Please design the part that holds the cutting plate in a hand meat grinder's mouth and presses it on the knife with about 500 N. Users tighten and undo it with wet hands, no tools.

Datum is the barrel's mouth face. The barrel carries a right-hand square thread, 79 mm outside and 76 mm at the root, lead 4 mm, grooves 2.4 mm wide, for 17 mm back from the face; behind that the barrel slims to 74 mm. Followed out to the face, the groove's middle meets it at nine o'clock, seen from the front. The plate is 69.5 mm across and stands 2 mm proud of the face; its holes lie within a 60 mm circle and must stay open. As the parts wear, the plate moves in by up to 2 mm and you must follow it.

Meat pushes out with up to 1,000 N. Stay within 55 mm of the axis, as a dish goes underneath. Food contact, 20,000 a year.

The ring needs a coarse thread that survives grit and washing, so it's cast iron, sand cast open side up, then faced, bored and threaded in one chucking and tinned.

A 6 mm lip with a 63 mm opening clears the 60 mm hole circle and still overlaps the plate's rim by 3.25 mm. The thread is bored 76.5 mm with a 79.5 mm root, which leaves 0.25 mm radially, and its 2 mm grooves give the barrel's 1.6 mm ridges 0.4 mm of play for the coat and for dirt. About three turns engage. A 6 mm relief behind the thread lets the tool run out and gives the lip room to advance.

The ring is 88 mm across and 27 mm long. Three lugs, 14 mm wide, reach 49 mm from the axis; they give wet fingers something to push and stay inside the 55 mm limit.

CAD program (CadQuery, mm):

```python
"""Ring nut. z = 0 is its outer face, 8 mm in front of the barrel's mouth; +Z runs back along the barrel, and -X is up."""

import cadquery as cq

DRAFT = 1.5
PLATE_X = -2
RING_R, RING_L, RING_LIP, RING_OPEN, RING_WIDEST = 44, 27, 6, 63, 5
LUGS, LUG_W, LUG_R, LUG_END = 3, 14, 49, 25.5
THREAD_D = 79
THREAD_ROOT = 76
THREAD_PLAY = 0.5
LEAD = 4
RING_GROOVE = 2
RING_TURNS = 5
RING_RELIEF = 6
THREAD_CHAMFER = 1.6  # takes the thread's ends down to its root
RING_X = PLATE_X - RING_LIP
RING_GROOVE_Z = LEAD / 4 - RING_X - 0.15  # one lug stands on top when the ring is tight


def turned(*corners):
    """A solid of revolution about Z from corners (radius, length)."""
    return cq.Workplane("XZ").polyline(corners).close().revolve(360, (0, 0, 0), (0, 1, 0))


def thread_groove(inner_d, outer_d, width):
    """One turn of a right-hand square groove about Z."""
    radius = (inner_d + outer_d) / 4
    helix = cq.Wire.makeHelix(LEAD, LEAD, radius)
    return (
        cq.Workplane("XZ")
        .center(radius, 0)
        .rect((outer_d - inner_d) / 2, width)
        .sweep(cq.Workplane(obj=helix), isFrenet=True)
    )


def ring_outside():
    ring = turned((0, 0), (RING_R - 0.2, 0), (RING_R, RING_WIDEST), (RING_R - 0.5, RING_L - 6), (RING_R - 1.2, RING_L), (0, RING_L))
    ring = ring.faces("<Z").edges().fillet(4.5)

    outline = cq.Sketch().rect(10, LUG_W).vertices().fillet(2).reset()
    foot = cq.Sketch().rect(10 - 2 * 1.2, LUG_W - 2 * 1.2).vertices().fillet(2 - 1.2).reset()
    lug_plane = cq.Workplane("XY", origin=(LUG_R - 5, 0, RING_WIDEST))
    lug = (
        lug_plane.placeSketch(outline)
        .extrude(LUG_END - RING_WIDEST, taper=DRAFT)
        .faces(">Z").edges().fillet(1.2)
    )
    lug = lug.union(lug_plane.placeSketch(foot.moved(cq.Location(cq.Vector(0, 0, -1.2))), outline).loft())

    for i in range(LUGS):
        ring = ring.union(lug.rotate((0, 0, 0), (0, 0, 1), 180 + i * 360 / LUGS))
    return ring


crest, root = THREAD_ROOT + THREAD_PLAY, THREAD_D + THREAD_PLAY
bore = turned(
    (0, 0), (RING_OPEN / 2 + 2.5, 0), (RING_OPEN / 2, 2), (RING_OPEN / 2, RING_LIP), (crest / 2 + THREAD_CHAMFER, RING_LIP),
    (crest / 2 + THREAD_CHAMFER, RING_LIP + RING_RELIEF),
    (crest / 2, RING_LIP + RING_RELIEF + THREAD_CHAMFER), (crest / 2, RING_L - THREAD_CHAMFER), (crest / 2 + THREAD_CHAMFER, RING_L), (0, RING_L),
)
ring = ring_outside().cut(bore)
groove = thread_groove(crest - 1, root, RING_GROOVE)
for turn in range(RING_TURNS):
    ring = ring.cut(groove.translate((0, 0, RING_GROOVE_Z + turn * LEAD)))

result = ring
```
